Two of these run across the top of a gym machine's weight tower, 33 mm apart, and hold the belt pulleys between them.

Datum: midway between the uprights, on top of the bar that carries the guide rods; x to the right, z up.
- Uprights: inner faces at x = ±260.
- The piece stands on the rod bar at z = 0.
- Pulley axes at x = 42 and x = 247, both at z = 55, on M10 bolts that pass through both pieces.
- A shroud bracket is held by two M5 screws at x = ±110, z = 38, with no access to the far side for a nut.
- A hollow cover goes over the top and leaves room up to z = 115 at the uprights.
- Each pulley turns a belt pulling 1,000 N from vertical to horizontal; the two pieces share this.
- Both pieces should be interchangeable.
- 300 a year.

The plate is a beam between two uprights, so I make it 520 mm long and weld its ends to them. Its lower edge is welded to the rod bar.

Each pulley puts 500 N down on each plate. The one near mid-span matters: together they give about 67 N m there. At 5 mm thick and 72 mm high, with the bolt hole taken out, that is about 20 MPa. Mild steel S235 is ample, and the depth also leaves 12 mm of steel above the 10.5 mm bolt holes.

Laser cutting suits a flat outline with round holes. The two bracket holes are drilled and tapped M5 in the plate itself, since no nut can be reached. Both plates get them, although only the front one uses them, so there is one part and no wrong way to sort them. The top corners are rounded 5 mm.

The part in CadQuery (millimetres):

```python
"""Top cheek, drawn lying flat: y here is the brief's z, and the thickness runs along z."""

import cadquery as cq

SIDES = (1, -1)
UPRIGHT_X = 310
UPRIGHT_W = 100
INNER_X = UPRIGHT_X - UPRIGHT_W / 2
CHEEK_T = 5
CHEEK_Z = 1330
CHEEK_H = 72
BRIDGE_SCREW = (110, 1368)
BELT_T = 4
PULLEY_D = 80
BELT_R = (PULLEY_D + BELT_T) / 2
TOP_PULLEY_X, TOP_PULLEY_Z = (BELT_R, 247), 1385


result = (
    cq.Workplane("XY")
    .box(2 * INNER_X, CHEEK_H, CHEEK_T, centered=(True, False, False))
    .edges("|Z")
    .edges(">Y")
    .fillet(5)
    .faces(">Z")
    .workplane(origin=(0, 0, 0))
    .pushPoints([(x, TOP_PULLEY_Z - CHEEK_Z) for x in TOP_PULLEY_X])
    .hole(10.5)
    .pushPoints([(s * BRIDGE_SCREW[0], BRIDGE_SCREW[1] - CHEEK_Z) for s in SIDES])
    .hole(5)
)
```
